A small drone holds its height by air pressure, and the wash of its rotors disturbs the reading. This part shields the sensor.

- The sensor is 2.5 x 2.0 mm and stands 0.95 mm above its circuit board, with a small port in its top.
- Static pressure must reach the port freely; gusts must not.
- The part is fixed to the board around the sensor, and nothing may seal the port.
- Wires pass 5.5 mm above the board, so stay under 5 mm.
- It sees vibration but carries no load.
- 200,000 are needed a year.

Open-cell polyurethane foam lets pressure through slowly and breaks up gusts. It is cut from sheet on a steel-rule die, which suits a plain block with 0.5 mm corner radii.

The block is 4.2 mm square, so it reaches at least 0.8 mm past the sensor on every side and touches the board there. At 4.0 mm high it is dented by about a quarter over the sensor (0.95 / 4.0) and stays 1.5 mm below the wires.

An adhesive back would seal the port, so the foam has none. Two of its edges are glued to the board beside the sensor.

CAD program (CadQuery, mm):

```python
"""Barometer foam."""

import cadquery as cq

FOAM_W = 4.2
FOAM_H = 4.0
FOAM_CORNER = 0.5

result = (
    cq.Workplane("XY")
    .rect(FOAM_W, FOAM_W)
    .extrude(FOAM_H)
    .edges("|Z")
    .fillet(FOAM_CORNER)
)
```
